Two of these brackets, one on each side, hold a drone's 16 g camera in its plastic nose, which makes 10,000 a year. Taking the camera's pivot as datum (y rearward, z up, mm), an M2 screw through the pivot clamps the bracket to the camera's flat side, and a second screw with a 2.5 mm shoulder, 3.1 long, sits 16 from the pivot and must guide the camera from 8° to 35° upward and stop it there. The bracket is bonded in a window of the nose and located by two round 2 mm keys at (−12.4, −8.5) and (6.7, −11.6); shocks of 10 g load the pivot with 16 N mm, and 19 mm analogue cameras should find holes too.

A clamp that must keep its angle needs a face that does not creep under the screw, so the bracket is metal: 3 mm 7075-T6, milled from sheet.

The curved slot has a radius of 16 mm about the pivot and is 2.7 mm wide, 0.2 mm more than the screw's shoulder. Its ends are the stops at 8° and 35°. At 3 mm, the plate is 0.1 mm thinner than the shoulder is long, so the lower screw slides freely and only the pivot screw clamps.

Two round notches in the edge take the nose's keys, so shocks do not rest on the adhesive alone. A row of 2.2 mm holes is meant for analogue cameras, with a short curved slot of the same width above it; the slits between the holes are 1 mm, the width of the smallest cutter. At 2 mm, these holes and the short slot would be 0.2 mm too narrow for M2 screws to pass freely, so both are as wide as the pivot hole. The two brackets stand 20 mm apart, so a 19 mm camera also needs a 0.5 mm washer on each side.

Both faces have the same 0.4 mm pockets, so one part fits either side. The sheet is turned over once for them.

The part in OpenSCAD (millimetres):

```openscad
/* Side plate. Flat, with its origin on the pivot hole, x rearward and y up; pocketed on both faces, so that it fits either side of the nose.
The constants and sketches are in the drone's own y and z, where the pivot lies at PIVOT; TO_PIVOT moves them to the origin. */

$fn = 96;

M2_CLEAR = 2.2;
PIVOT = [-67.7, 25.3];
CAMERA_HOLES = 16;
TILT_MIN = 8;
TILT_MAX = 35;
SIDE_T = 3;
SIDE_EDGE = [[-67.2, 28.2, 1.4], [-80.6, 19.3, 0.8], [-79, 10.8, 2], [-75, 8, 3], [-68.3, 7, 1], [-67.3, 9.9, 1], [-62.3, 11.9, 0.8], [-59.2, 15.8, 0.8]];
SIDE_NOTCHES = [[-80.1, 16.8], [-61, 13.7]];
NOTCH_D = 2.2;
SIDE_HOLES = [[-75.7, 17.4], [-73.7, 14.5], [-70.8, 16.6], [-69, 17.5]];  // for 19 mm analogue cameras
SIDE_ARC = [[-74.4, 20.4], [-72.7, 20.5], [-71, 19.8]];
SIDE_POCKETS = [
    [[-69.2, 21.7, 0.55], [-61.2, 16.2, 0.55], [-66, 23.4, 0.55]],
    [[-71, 13.6, 0.55], [-68.4, 11.2, 0.55], [-63, 13.4, 0.55], [-63.6, 15.6, 0.55], [-67, 15.4, 0.55]]
];
SIDE_POCKET_DEPTH = 0.4;
SHOULDER = [2.5, 2.5];
TO_PIVOT = -PIVOT;

ARC_STEPS = 32;
eps = 0.01;

function polar(radius, angle, about = [0, 0]) = about + radius * [cos(angle), sin(angle)];

function arc(centre, radius, from, to) =
    [for (k = [0:ARC_STEPS]) polar(radius, from + (to - from) * k / ARC_STEPS, centre)];

function direction(a, b) = let (d = [b.x - a.x, b.y - a.y]) d / norm(d);

// The arc that rounds corner c (x, y, radius) between its neighbours.
function rounded(before, c, after) =
    let (
        u = direction(before, c),
        v = direction(c, after),
        turn = atan2(cross(u, v), u * v),
        n = sign(turn) * [-u.y, u.x],
        centre = [c.x, c.y] + c[2] * (n - u * tan(abs(turn) / 2)),
        start = atan2(-n.y, -n.x)
    )
    arc(centre, c[2], start, start + turn);

// The centre of the circle through three points.
function circle_centre(p, q, s) =
    let (b = q - p, c = s - p)
    p + [c.y * (b * b) - b.y * (c * c), b.x * (c * c) - c.x * (b * b)] / (2 * cross(b, c));

// A face through corners (x, y, radius), each rounded by its radius.
module outline(corners) {
    n = len(corners);
    polygon([
        for (k = [0:n - 1])
            each rounded(corners[(k + n - 1) % n], corners[k], corners[(k + 1) % n])
    ]);
}

// A curved slot with round ends, anticlockwise between two angles.
module slot_arc(centre, radius, from, to, width) {
    polygon(concat(
        arc(centre, radius + width / 2, from, to),
        arc(polar(radius, to, centre), width / 2, to, to + 180),
        arc(centre, radius - width / 2, to, from),
        arc(polar(radius, from, centre), width / 2, from + 180, from + 360)
    ));
}

// The curved slot in which the camera's lower screw runs, in the drone's y and z.
module tilt_slot(width) {
    slot_arc(PIVOT, CAMERA_HOLES, -90 - TILT_MAX, -90 - TILT_MIN, width);
}

module side_plate_blank() {
    difference() {
        outline(SIDE_EDGE);
        for (p = SIDE_NOTCHES)
            translate(p) circle(d = NOTCH_D);
    }
}

module side_arc_slot() {
    centre = circle_centre(SIDE_ARC[0], SIDE_ARC[1], SIDE_ARC[2]);
    a = SIDE_ARC[2] - centre;
    b = SIDE_ARC[0] - centre;
    slot_arc(centre, norm(a), atan2(a.y, a.x), atan2(b.y, b.x), M2_CLEAR);
}

module side_plate_sketch() {
    difference() {
        side_plate_blank();
        tilt_slot(SHOULDER[0] + 0.2);
        side_arc_slot();
        for (p = SIDE_HOLES)
            translate(p) circle(d = M2_CLEAR);
        for (k = [0:len(SIDE_HOLES) - 2])  // slits as wide as the smallest cutter
            hull() {
                translate(SIDE_HOLES[k]) circle(d = 1);
                translate(SIDE_HOLES[k + 1]) circle(d = 1);
            }
    }
}

difference() {
    linear_extrude(SIDE_T)
        translate(TO_PIVOT) side_plate_sketch();
    translate([0, 0, -eps])
        cylinder(d = M2_CLEAR, h = SIDE_T + 2 * eps);
    for (z = [-eps, SIDE_T - SIDE_POCKET_DEPTH], c = SIDE_POCKETS)
        translate([0, 0, z])
            linear_extrude(SIDE_POCKET_DEPTH + eps)
                translate(TO_PIVOT) outline(c);
}
```
